- Inside a toy robot's upper arm, this piece turns a small servo's rotation into the push that lifts the arm.
- Datum: the pinion's axis; distances inboard from it, and forward from the arm's seam.
- Pinion: acetal, 12 teeth, module 0.5, 20 degrees, shifted 0.3; tip radius 3.65, root 2.53; from 6.2 to 8.2 forward.
- Servo case: reaches 4.1 inboard, top at 6.1 forward.
- Push rod: 1 mm steel wire running 5.35 inboard and 0.65 forward; its end is bent forward and reaches 5.2. It swivels a few degrees.
- Channel in the arm, from 6.3 forward: back wall 5.35 inboard, floor 8.0 forward, 22 long. Behind it the room reaches 6.6 inboard.
- Travel: 4.18 either way from the pinion. Force: 11.7 N at stall.
- Left and right arms are mirror images; 120,000 a year in all.

The teeth have to lie over the servo's top and the rod runs beside its case, so the piece is an L: a toothed bar 1.7 mm thick, and a lug that reaches back 4.8 mm past the case with 0.1 mm to spare.

Eight teeth make it 12.57 mm long. At either end of travel 2.1 mm still lies beyond the pinion's axis, so the mesh never runs out.

I mould it in PA6, because nylon on acetal wears less than either on itself. At stall, 11.7 N on a tooth's tip, 1.125 mm above a root 1.19 mm thick, gives about 33 MPa, which nylon stands.

The rod's end turns in a blind 1.05 mm hole 3.9 mm deep, with a chamfer for threading it in. Such a close fit keeps slack out of the arm. The lug sits in the middle and the bar is the same end for end, so one mould serves both arms.

The part in build123d (millimetres):

```python
"""Lift rack. The same end for end, so that it serves both arms. Its teeth lie over the servo's top, its lug beside the case. y = 0 is the pinion's axis, z = 0 the arm's seam."""

import math
from build123d import *

RIB_DRAFT = 0.6
PIN_RUN = 0.05
SERVO_FIT = 0.1
MICRO_WIDE = 8.2
MODULE, PRESSURE_ANGLE, BACKLASH, PINION_TEETH, PINION_SHIFT, RACK_TEETH = 0.5, 20, 0.05, 12, 0.3, 8
MICRO_FACE = 6.1
RACK_WIDE = 1.7
RACK_BACK = 5.3
RACK_LUG = (4, 2.3)
RACK_LUG_FOOT = 1.4
ROD_D = 1.0
ROD_FOOT = 5.2
CUT = Mode.SUBTRACT
ASIDE = Mode.PRIVATE
UP = Vector(0, 0, 1)
DOWN = Vector(0, 0, -1)


def tan(degrees):
    return math.tan(math.radians(degrees))


def pin(at, way, d, length):
    return Solid.make_cylinder(d / 2, length, Plane(at, z_dir=way))


def lead_in(mouth, way, d, size=0.4):
    """The chamfer at the mouth of a bore that runs along way."""
    return Solid.make_cone(d / 2 + size, d / 2, size, Plane(mouth, z_dir=way))


def rounded(plane, size, r, inset=0, at=(0, 0)):
    """A rounded rectangle, drawn in all round by inset."""
    with BuildSketch(mode=ASIDE) as outline:
        with Locations(at):
            RectangleRounded(size[0] - 2 * inset, size[1] - 2 * inset, max(r - inset, 0.3))
    return plane * outline.face()


PITCH_R, RACK_PITCH = MODULE * PINION_TEETH / 2, math.pi * MODULE
RACK_LINE, RACK_LONG, GEAR_FACE = PITCH_R + PINION_SHIFT * MODULE, RACK_TEETH * RACK_PITCH, MICRO_FACE + 0.1
ROD_LINE = MICRO_WIDE / 2 + SERVO_FIT + RACK_LUG[1] / 2

tip, root = RACK_LINE - MODULE, RACK_LINE + 1.25 * MODULE
half = RACK_PITCH / 4 - BACKLASH / 2
with BuildPart() as rack:
    with BuildSketch(Plane.XY.offset(GEAR_FACE)):
        with Locations((0, -(root + RACK_BACK) / 2)):
            Rectangle(RACK_LONG, RACK_BACK - root)
        with Locations([((k + 0.5) * RACK_PITCH - RACK_LONG / 2, -root) for k in range(RACK_TEETH)]):
            Trapezoid(2 * (half + (root - RACK_LINE) * tan(PRESSURE_ANGLE)), root - tip, 90 - PRESSURE_ANGLE, align=(Align.CENTER, Align.MIN))
    extrude(amount=RACK_WIDE)
    extrude(rounded(Plane.XY.offset(GEAR_FACE), RACK_LUG, 0.8, 0, (0, -ROD_LINE)), GEAR_FACE - RACK_LUG_FOOT, dir=DOWN, taper=RIB_DRAFT)
    mouth = (0, -ROD_LINE, RACK_LUG_FOOT)
    add([pin(mouth, UP, ROD_D + PIN_RUN, ROD_FOOT + 0.1 - RACK_LUG_FOOT), lead_in(mouth, UP, ROD_D + PIN_RUN, 0.35)], mode=CUT)

result = rack.part
```
